Inside the electrical cabinet of a wheeled training cart, this part carries the mains and 24 V modules, about 1.1 kg with their 400 mm top-hat rail, which is held by M4 screws 190 mm either side of the part's centre. It stands on four M4 standoffs at ±225 mm across and ±105 mm up from that centre, 20 mm clear of the cabinet's back, and goes in ready wired through a front opening 604 mm wide and 358 mm high. An earth stud is welded to its face, so the surface must conduct; the cart is used indoors, and 60 are needed a year.

The job is a flat, conducting carrier, so it is laser-cut from 2 mm galvanised sheet. The zinc protects it indoors without paint, which would insulate the earth connection.

At 480 × 240 mm it extends 15 mm past the standoff centres and leaves 62 mm on each side of the opening for hands and wires. All six fixing holes are 5.4 mm and take M4 self-clinching nuts. Rail screws and standoffs then go in without anyone holding a loose nut. The 2 mm sheet is thicker than the nuts' 0.9 mm shank, so they sit flush on the other side. The corners are rounded to 5 mm.

The part in build123d (millimetres):

```python
"""Backplate."""

import math
from functools import cache
from build123d import *

SHEET = 2  # the plate's thickness
BACKPLATE, BACKPLATE_SCREWS = (480, 240), [(x, z) for x in (-225, 225) for z in (-105, 105)]
DIN_SCREWS = (-190, 190)
CLINCH = {4: (5.4, 7.9, 2), 6: (8.7, 11, 4)}  # self-clinching nuts: hole, body and height
ORIGIN = [(0, 0)]
CUT = Mode.SUBTRACT


def outline(corners):
    """A closed outline through (x, y), or (x, y, radius) where the corner is round."""
    with BuildSketch() as sketch:
        with BuildLine():
            ends = []
            for before, here, after in zip([corners[-1], *corners], corners, [*corners[1:], corners[0]]):
                p, r = Vector(here[:2]), here[2] if len(here) > 2 else 0
                a, b = (Vector(before[:2]) - p).normalized(), (Vector(after[:2]) - p).normalized()
                half = math.radians(a.get_angle(b)) / 2
                back = r / math.tan(half)
                ends.append((p + a * back, p + b * back))
                if r:
                    ThreePointArc(p + a * back, p + (a + b).normalized() * (r / math.sin(half) - r), p + b * back)
            for (_, start), (end, _) in zip(ends, [*ends[1:], ends[0]]):
                if (end - start).length > 1e-6:
                    Line(start, end)
        make_face()
    face = sketch.sketch.face()
    return face if face.normal_at().Z > 0 else -face


def oblong(x0, x1, y0, y1, r=0):
    return outline([(x0, y0, r), (x1, y0, r), (x1, y1, r), (x0, y1, r)])


def centred(w, h, r=0, at=(0, 0)):
    return oblong(at[0] - w / 2, at[0] + w / 2, at[1] - h / 2, at[1] + h / 2, r)


def prism(face, z0, z1, mode=Mode.ADD, on=Plane.XY, taper=0):
    return extrude(on.offset(z0) * face, abs(z1 - z0), dir=on.z_dir * math.copysign(1, z1 - z0), taper=taper, mode=mode)


def boss(d, z0, z1, at=ORIGIN, on=Plane.XY, mode=Mode.ADD):
    with Locations(*(on.location * Pos(x, y, (z0 + z1) / 2) for x, y in at)):
        Cylinder(d / 2, abs(z1 - z0), mode=mode)


def holes(d, z0, z1, at=ORIGIN, on=Plane.XY):
    boss(d, z0, z1, at, on, CUT)


@cache
def make_backplate():
    with BuildPart() as plate:
        prism(centred(*BACKPLATE, 5), 0, SHEET)
        holes(CLINCH[4][0], 0, SHEET, BACKPLATE_SCREWS + [(x, 0) for x in DIN_SCREWS])
    return plate.part


result = make_backplate()
```
